- Carries a small piezo stage on the user's plate. Datum: centre of the mounting face; x right, y rear, z up.
- User's plate: four M2.5 threads on a 35 mm square; screw heads 4.5 mm across, driven from above.
- Upright frame, x ±20 (±16.3 below z 8.3, corner radius 1.6), y 1 to 9, z 3.3 to 25.3. Its fixed core has M2 threads at x ±14.2, z 13.4 and x ±5, z 21.5. A spacer behind it ends at y 10.2. Everything else on this frame moves.
- Moving frame above: underside at z 25.3.
- Cable clamps and boards, 15.5 mm wide, y -20 to -3.5: two M2 screws at x ±5, y -17.5.
- Sheet cover, inner faces at x ±18.8: M1.6 screws at y -9.9 and -2.9, z 5.6.
- Load: 15 N along any axis at z 47; deflection matters more than strength.
- Earth passes from clamps to spacer.
- Room: 45 x 45 mm. 300 a year.

Stiffness under a push 47 mm up decides the shape. One milled piece of 6061-T6 has no joint between flange and wall.

The flange is 40 mm square and 3 mm thick. The wall is 4.8 mm thick and 36 mm wide, and stops at z 24.3, 1 mm under the moving frame. A 19.4 mm wide buttress deepens its middle to 9.8 mm, which makes that strip about (9.8/4.8)³ = 8.5 times as stiff in bending. A 27 mm wide heel, up to z 10.8, spreads the buttress towards the rear mounting screws and leaves their heads free.

Counterbores from the rear leave 2.6 mm of wall under the M2 heads. Low rails end in lugs 2.7 mm thick for the cover's M1.6 threads. The lugs' outer faces stand 0.1 mm inside the cover on each side.

Black anodising protects the piece, but the seats under boards and spacer stay bare for the earth path.

CAD program (build123d, mm):

```python
"""Base."""

from build123d import *

SIZE = 40
EDGE = SIZE / 2
M2, M2_CLEAR, M2_CBORE = 2, 2.2, 4.2
M1_6 = 1.6
M2_5_CLEAR = 2.7
FRAME_T = 8
PAD_Y = 22
HORN_HOLE_X = 14.2
HORN_SCREW, WAIST_SCREW = (HORN_HOLE_X, 10.1), (5, 18.2)  # hold the Z frame's core
CORE_HOLES = [(side * x, y) for side in (-1, 1) for x, y in (HORN_SCREW, WAIST_SCREW)]
SPACER_T = 1.2
Z_MID = 5
Z_FOOT = 3.3
Y_MID = Z_FOOT + PAD_Y + FRAME_T / 2
COVER_Y = 15
COVER_T = 1.2
GAP = 1  # round the moving frames
COVER_PLAY = 0.1  # a side, for the scatter of the bends
FLANGE_T, MOUNT_SQUARE, MOUNT_D = 3, 35, M2_5_CLEAR  # ISO 273 fine holes for M2.5
WALL_X, WALL_Y, WALL_TOP = 18, Z_MID + FRAME_T / 2 + SPACER_T, Y_MID - FRAME_T / 2 - GAP
WALL_HOLES = [(x, Z_FOOT + y) for x, y in CORE_HOLES]
WALL_CBORE = 7.2  # from the buttress's back
BUTTRESS_X = 9.7  # braces the wall against a push in Y
HEEL_X, HEEL_TOP = 13.5, 10.8  # the buttress's heel reaches out to the rear mounting screws
RAIL_X, RAIL_TOP, RAIL_R = 17, 7.5, 2.1
LUG_X, LUG_T, LUG_FRONT, LUG_BACK = EDGE - COVER_T - COVER_PLAY, 2.7, -12, -1
SIDE_YS, SIDE_Z = [-9.9, -2.9], 5.6
CLAMP_W = 5
CLAMP_HOLES = [(-5, 0), (5, 0)]
CLAMP_Y = CLAMP_W / 2 - EDGE
ON_FLOOR = (Align.CENTER, Align.CENTER, Align.MIN)


def flip_x(corners):
    return [(-x, *rest) for x, *rest in reversed(corners)]


def profile(corners):
    """A face from corners (x, y) or (x, y, radius)."""
    with BuildSketch(mode=Mode.PRIVATE) as sketch:
        with BuildLine():
            Polyline([corner[:2] for corner in corners], close=True)
        make_face()
        for x, y, radius in (corner for corner in corners if len(corner) == 3):
            fillet(sketch.vertices().sort_by_distance((x, y, 0))[0], radius)
    return sketch.sketch


def rail_outline():
    half = [(RAIL_X, WALL_Y, RAIL_R), (RAIL_X, 0, RAIL_R), (LUG_X - LUG_T, LUG_BACK), (LUG_X - LUG_T, LUG_FRONT), (LUG_X, LUG_FRONT),
            (LUG_X, LUG_BACK), (WALL_X, 0, RAIL_R), *wall_outline(HEEL_X)[1:4]]
    return half + flip_x(half)


def wall_outline(buttress):
    half = [(WALL_X, WALL_Y), (WALL_X, COVER_Y), (buttress, COVER_Y, RAIL_R), (buttress, EDGE)]
    return half + flip_x(half)


def side_places(x):
    """The cover's screws."""
    return [Location((side * x, y, SIDE_Z), (0, side * 90, 0)) for side in (1, -1) for y in SIDE_YS]


with BuildPart() as base:
    Box(SIZE, SIZE, FLANGE_T, align=ON_FLOOR)
    with GridLocations(MOUNT_SQUARE, MOUNT_SQUARE, 2, 2):
        Hole(MOUNT_D / 2)
    with Locations([(x, CLAMP_Y) for x, _ in CLAMP_HOLES]):
        Hole(M2 / 2)
    extrude(profile(rail_outline()), RAIL_TOP, dir=(0, 0, 1))
    extrude(profile(wall_outline(HEEL_X)), HEEL_TOP, dir=(0, 0, 1))
    extrude(profile(wall_outline(BUTTRESS_X)), WALL_TOP, dir=(0, 0, 1))
    with Locations([Location((x, EDGE, z), (-90, 0, 0)) for x, z in WALL_HOLES]):
        CounterBoreHole(M2_CLEAR / 2, M2_CBORE / 2, WALL_CBORE, EDGE - WALL_Y)
    with Locations(side_places(LUG_X)):
        Hole(M1_6 / 2, LUG_T)

result = base.part
```
